Two arms of a balancing lever swing side by side, and this part joins them at their ends. A cord pulley and a connecting link turn on it. Positions are along its axis, from the middle of the mechanism.
- Near arm: from -16 to -10.5, with a hexagon hole 7 mm across flats.
- Far arm: from 11 to 15.76, with a 10 mm square hole, corner radius 2.
- Pulley: needle bearing for an 8 mm shaft, from -10.4 to -2.4, without an inner ring.
- Link: a like bearing, 10 long, from -2 to 8. It must not drift toward the far arm.
- Pulley and link load it across its axis with up to about 0.6 kN each in use, and the link with about 1.4 kN in a blow. Blows against the lever's stops send an estimated 26 N m from one arm to the other through this part.
- Both arms are lined up by their own bearings before the joint is fixed.
- Yearly need: 100.

Needles run straight on this pin, so its middle has to be a hard race. I turn it from 100Cr6, mill both ends, harden it, and grind the 8 mm race from -10.5 to 8.1.

Pulley and link go on from the near end, which therefore has to pass through their bearings. The hexagon's corners are turned down to 7.8 mm for that. Torsion there is about 410 MPa at 26 N m, which hardened bearing steel bears. In a blow, the link's 1.4 kN and the pulley's 0.6 kN bend the race with about 10.5 N m, or 210 MPa, which it bears too. The far end needn't pass anything, so its square is larger than the race.

Between race and square a 14 mm collar stands against the far arm. It stops the link with 0.1 mm of end play.

Hexagon and square are each 0.05 mm under their holes. They slide in and are bonded, and the bond sets only when the arms' own bearings have lined everything up. A press fit would force the arms out of line.

CAD program (build123d, mm):

```python
"""Lever pin. Hardened race of two needle bearings. Its hexagon and its square slide into the lever's sides, and their bond sets after the arms' own bearings have lined both up."""

from build123d import *

PAWL_T = 4.76
LEVER_Y = 11
LEVER_T = 5
ROD_BACK = 8
RACE_D = 8
END_PLAY = 0.1
LEVER_HEX = 7
LEVER_SQUARE = 10
Z = Vector(0, 0, 1)


def outline(*corners):
    """A sketch through corners (x, y), or (x, y, radius) where they are rounded."""
    with BuildSketch() as sketch:
        with BuildLine():
            Polyline(*[c[:2] for c in corners], close=True)
        make_face()
        for x, y, r in [c for c in corners if len(c) > 2]:
            fillet(sketch.vertices().sort_by_distance((x, y, 0))[0], r)
    return sketch.sketch


def discs(d, *centres):
    """A sketch of equal circles."""
    with BuildSketch() as sketch:
        with Locations(*centres or [(0, 0)]):
            Circle(d / 2)
    return sketch.sketch


def panel(x0, x1, y0, y1, r=0):
    """A rectangular sketch between two x and two y."""
    with BuildSketch() as sketch:
        with Locations(((x0 + x1) / 2, (y0 + y1) / 2)):
            RectangleRounded(abs(x1 - x0), abs(y1 - y0), r) if r else Rectangle(abs(x1 - x0), abs(y1 - y0))
    return sketch.sketch


def upward(sketch, z0, z1, mode=Mode.ADD):
    """Extrudes a plan view (x, y) from z0 to z1."""
    return extrude(Plane.XY.offset(z0) * sketch, abs(z1 - z0), dir=Z * (1 if z1 > z0 else -1), mode=mode)


GLUE_GAP = 0.05


def hexagon(flats):
    with BuildSketch() as sketch:
        RegularPolygon(flats / 2, 6, major_radius=False)
    return sketch.sketch


def turned(*corners):
    """Revolves a half section (r, z) about z."""
    revolve(Plane.XZ * outline(*corners), Axis.Z)


def lever_square(play=0):
    half = (LEVER_SQUARE - play) / 2
    return panel(-half, half, -half, half, 2)


LEVER_PIN_ENDS, LEVER_RACE = (-LEVER_Y - LEVER_T, LEVER_Y + PAWL_T), (0.5 - LEVER_Y, ROD_BACK + END_PLAY)


def lever_pin_blank():
    (near, far), (low, high), r = LEVER_PIN_ENDS, LEVER_RACE, RACE_D / 2
    with BuildPart() as pin:
        turned((0, near), (r - 0.6, near), (r - 0.1, near + 0.5), (r - 0.1, low), (r, low), (r, high), (7, high), (7, LEVER_Y), (6.3, LEVER_Y), (6.3, far - 0.8), (5.5, far), (0, far))
    return pin.part


with BuildPart() as pin:
    add(lever_pin_blank())
    upward(discs(16) - hexagon(LEVER_HEX - GLUE_GAP), LEVER_PIN_ENDS[0], LEVER_RACE[0], Mode.SUBTRACT)
    upward(discs(16) - lever_square(GLUE_GAP), LEVER_Y, LEVER_PIN_ENDS[1], Mode.SUBTRACT)

result = pin.part
```
